- Purpose: an interlock bar in front of two main breakers, which lets only one handle at a time move up to "on".
- Datum: the cabinet's centre line. The handles are 13 wide, centred at x -75.5 and +40.5.
- A knob on an M4 stud, pressed into the bar, moves it. The knob travels from x -11 to +11.
- The bar runs in a channel 26.7 wide and 3 deep, whose straight sides reach from x -33.5 to 14.5.
- At each end of travel one handle must be free and the other blocked across its whole width. In between, at most one may be free, and at mid-travel neither.
- A hand may push a blocked handle against the bar's edge with 100 N.
- Everything is powder coated, about 0.08 a face. 1,000 a year.

The free space between the handles is 116 - 13 = 103 mm. A shorter bar could sit between them and block neither, so this one is 118 long. It is centred 17.5 to the left of the stud, as the handles are centred 17.5 to the left of the cabinet.

With the knob at the right, the bar spans -65.5 to 52.5: the left handle is clear by 3.5 and the right one covered. At the other end the clearances are the same. At mid-stroke it covers 7.5 of each handle.

The width is 26, which leaves 0.35 a side before coating, and the thickness 2.5. The worst push acts 42 beyond the channel: 4.2 N m on a section of 282 mm³ is 15 MPa.

It is laser cut from DC01, with 6 mm corners and a 4 mm hole for the clinched stud, then tumbled and powder coated.

CAD program (build123d, mm):

```python
"""Slider. The origin is the knob's stud. The bar lies to the left of it, for two-pole mains that have their handle over the left pole."""

from build123d import *

MCCB_POLE = 35
SLIDER_LENGTH = 118
SLIDER_WIDTH = 26
SLIDER_THICK = 2.5
SLIDER_CORNER = 6
KNOB_THREAD = 4

with BuildPart() as slider:
    with BuildSketch():
        with Locations((-MCCB_POLE / 2, 0)):
            RectangleRounded(SLIDER_LENGTH, SLIDER_WIDTH, SLIDER_CORNER)
        Circle(KNOB_THREAD / 2, mode=Mode.SUBTRACT)
    extrude(amount=SLIDER_THICK)

result = slider.part
```
